A camp chair's sides stay upright while it folds because a link joins each leg to the scissor tube beside it. Please design that link; one part must serve all four corners.

Take the leg pivot as datum. With the chair open, the scissor-tube pivot is 183.5 mm inward and 34.8 mm lower. Both tubes are 25 mm in diameter and both pivots are 6 mm rivets running front to back. At the front right corner the scissor tube's axis lies 8.8 mm further forward than the leg's; at the front left it lies 8.8 mm further back. At the front the link runs behind both tubes, on 1.6 mm washers, with its face 14.6 mm from each tube's axis. The rear corners are the front ones given a half turn about the vertical, front left to rear right, so there it runs in front of both tubes.

It swings from near level to pointing steeply upward. In mid-fold the backrest pulls the post inward, which can put about 320 N along the link. Expect rain and grit. Quantity: 200,000 a year.

The pivots are hypot(183.5, 34.8) = 186.8 mm apart, and a flat strip is enough between them. The 8.8 mm step is the real question. A straight bar would need a long spacer at one end, and that rivet would bend. I crank the strip instead, so both ends lie close to their tubes. With its ends swapped, the same piece fits the other side of the chair.

The step means that 320 N can bend the strip with up to 320 x 8.8 = 2.8 N·m. Across a 6.3 mm hole in 16 x 3 strip that is 2,800 / 14.6 = 193 MPa, fine for S355 at 355 MPa. A 2 mm strip could see about 435 MPa, past its yield.

The bends start 18 mm from the holes. That is beyond the tube's 12.5 mm half-width only where the link crosses the tube squarely. Folded, the link lies about 18° from the leg, and its sloping part passes over the tube. It slopes by only 8.8 mm in 151 mm, so about 1 mm of the washer's 1.6 mm gap is left. The ends are fully rounded, so nothing sharp sweeps past a hand.

At 200,000 a year it comes off a progressive die, then is tumbled and powder coated.

CAD program (CadQuery, mm):

```python
"""Link. Cranked, so that both ends lie close on their tubes and the rivets don't bend.

The origin is on the axis of one hole, and X runs to the other. At the front right corner
that first hole goes on the scissor tube, at the front left on the leg; Z points to the front at both.
"""

from math import atan2, cos, dist, hypot, sin
import cadquery as cq

TUBE = 25
SIDE_X = 285
HOLE = 6.3
WASHER = 1.6
STAGGER = TUBE + WASHER + 0.7  # between the axes of two tubes that turn on each other
LOW_Z, CROSS_Z, LINK_Z = 175, 333, 424  # in mid-fold the top of each post stands 24 further out than in the open chair
CROSS_LOW = hypot(SIDE_X, CROSS_Z - LOW_Z)  # along a cross member from its centre pivot: to the lower pivot
CROSS_LINK = 116
SLOPE = atan2(CROSS_Z - LOW_Z, SIDE_X)
SKEW = STAGGER / 2 / CROSS_LOW  # its legs slant, so that they pass the chair's legs and each other
PIN_X, PIN_Y, PIN_Z = CROSS_LINK * cos(SLOPE), STAGGER / 2 - SKEW * CROSS_LINK, CROSS_Z + CROSS_LINK * sin(SLOPE)
BAR_W, BAR_T = 16, 3
LINK_L = dist((PIN_X, PIN_Z), (SIDE_X, LINK_Z))
CRANK_AT = 18  # from a link's holes to its bends


def bar_outline(length):
    return (
        cq.Workplane("XY")
        .pushPoints([(length / 2, 0)])
        .slot2D(length + BAR_W, BAR_W)
        .pushPoints([(0, 0), (length, 0)])
        .circle(HOLE / 2)
    )


under = [(-BAR_W, PIN_Y), (CRANK_AT, PIN_Y), (LINK_L - CRANK_AT, 0), (LINK_L + BAR_W, 0)]
cranked = (
    cq.Workplane("XZ")
    .polyline(under + [(x, z + BAR_T) for x, z in reversed(under)])
    .close()
    .extrude(BAR_W, both=True)
)
link = bar_outline(LINK_L).extrude(PIN_Y + BAR_T).intersect(cranked)

result = link
```
